Two uprights (800 a year) carry a bench furnace's deck, up to 200 N each, and are themselves earthed through their screws (deck, front, floor and rear panel have earth wires of their own); a fitter must pass a 120 x 90 mm board through each. Measured from the corner of floor top and rear panel, the deck's underside is 206 mm up, and the front frame's back, leaning 20°, meets the floor 293.6 ahead and the deck 218.7 ahead. Screws into the tapped deck (M4; 31, 106, 181 ahead) and tapped front (M4; 53.5, 168.5 up the slope) come from inside, those of floor (M4; 36, 141, 246 ahead) and rear (M3 at heights 26, 103, 181; M4 at 46, 161) from outside, and a side-cover hook grips the sloping edge, with room for 12 mm of depth and 15.3 of width.

The four neighbours fix the outline, so the open question is how much to leave inside it. I keep a 10 mm rim and open the rest: the window is 186 mm high and 202 to 269 long, and a board passes easily.

The hook sets the rim's section. 15 mm of width leaves 0.3 in its grip, and 10 of depth leaves 2.

The top rail is the weakest place. With 200 N in the middle of 202 mm, and a 4.5 mm hole taken out of its width, it sees 10,100 / 175 = 58 MPa. 6061-T6 yields near 275.

The blank is laser-cut from 15 mm plate with milled faces, held to ±0.1: plate as rolled can be about 0.5 over, and would jam in the hook. The mating edges are then milled, because they set the deck square, and the 13 holes are drilled in a jig: clearance toward deck and front, threads toward floor and rear. R9 window corners suit a laser. The metal stays bare, as an anodised face would break the earth path.

The part in CadQuery (millimetres):

```python
"""Side frame. Carries the deck; its window opens on the boards and on the rear panel's terminals. x = 0 is its middle; the corner of floor top and rear panel lies at y = 126, z = 9, and ahead is -y."""

from math import cos, radians, sin, tan
import cadquery as cq

UP = (0, 0, 1)
DOWN = (0, 0, -1)
RIGHT = (1, 0, 0)
FORE = (0, -1, 0)
CLEARANCE = {3: 3.4, 4: 4.5, 5: 5.5, 6: 6.6}
REAR_Y = 130
DECK_TOP = 225
DECK_T = 10
DECK_RIM = 6
DECK_FRONT_Y = -121
DECK_Z, RIM_Z = DECK_TOP - DECK_T, DECK_TOP - DECK_RIM
TILT, FRAME_L, FRAME_T = 20, 219.5, 28
FRONT_OUT = (0, -cos(radians(TILT)), sin(radians(TILT)))
FRONT_IN = tuple(-v for v in FRONT_OUT)
FRONT = cq.Plane((0, DECK_FRONT_Y - FRAME_L / 2 * sin(radians(TILT)), RIM_Z - FRAME_L / 2 * cos(radians(TILT))), RIGHT, FRONT_OUT)
SKIN_T = 2
SIDE_T, SIDE_RIM, SIDE_WINDOW_R = 15, 10, 9
SKIN_SCREW_ZS = (55, 170)
DECK_SCREW_YS, FLOOR_SCREW_YS, REAR_SCREW_ZS, FRAME_SCREW_YS = (-55, 20, 95), (-120, -15, 90), (35, 112, 190), (-50, 65)
FOOT_H = 6
FLOOR_T = 3
FLOOR_TOP = FOOT_H + FLOOR_T
PANEL_T = 2
BACK_Y = REAR_Y - SKIN_T  # the rear panel's outer face
PANEL_Y = BACK_Y - PANEL_T


def seam_y(z):
    """Where the back of the front frame lies at height z."""
    return DECK_FRONT_Y + FRAME_T / cos(radians(TILT)) - (RIM_Z - z) * tan(radians(TILT))


def holes(body, places, along, d, depth):
    for place in places:
        body = body.cut(cq.Workplane(cq.Plane(place, RIGHT, along)).circle(d / 2).extrude(depth))
    return body


def side_outline(front, rear, low, high):
    """The corners of a side, whose sloping edge lies front behind the front frame."""
    shift = front / cos(radians(TILT))
    return (seam_y(low) + shift, low), (rear, low), (rear, high), (seam_y(high) + shift, high)


side = (
    cq.Workplane("YZ")
    .polyline(side_outline(0, PANEL_Y, FLOOR_TOP, DECK_Z))
    .close()
    .extrude(SIDE_T / 2, both=True)
)
window = (
    cq.Workplane("YZ")
    .polyline(side_outline(SIDE_RIM, PANEL_Y - SIDE_RIM, FLOOR_TOP + SIDE_RIM, DECK_Z - SIDE_RIM))
    .close()
    .extrude(SIDE_T, both=True)
    .edges("|X")
    .fillet(SIDE_WINDOW_R)
)
side = side.cut(window)
side = holes(side, [(0, y, DECK_Z) for y in DECK_SCREW_YS], DOWN, CLEARANCE[4], SIDE_RIM)
side = holes(side, [FRONT.toWorldCoords((0, y, -FRAME_T)) for y in FRAME_SCREW_YS], FRONT_IN, CLEARANCE[4], SIDE_RIM)
side = holes(side, [(0, y, FLOOR_TOP) for y in FLOOR_SCREW_YS], UP, 4, SIDE_RIM)
side = holes(side, [(0, PANEL_Y, z) for z in REAR_SCREW_ZS], FORE, 3, SIDE_RIM)
side = holes(side, [(0, PANEL_Y, z) for z in SKIN_SCREW_ZS], FORE, 4, SIDE_RIM)

result = side
```
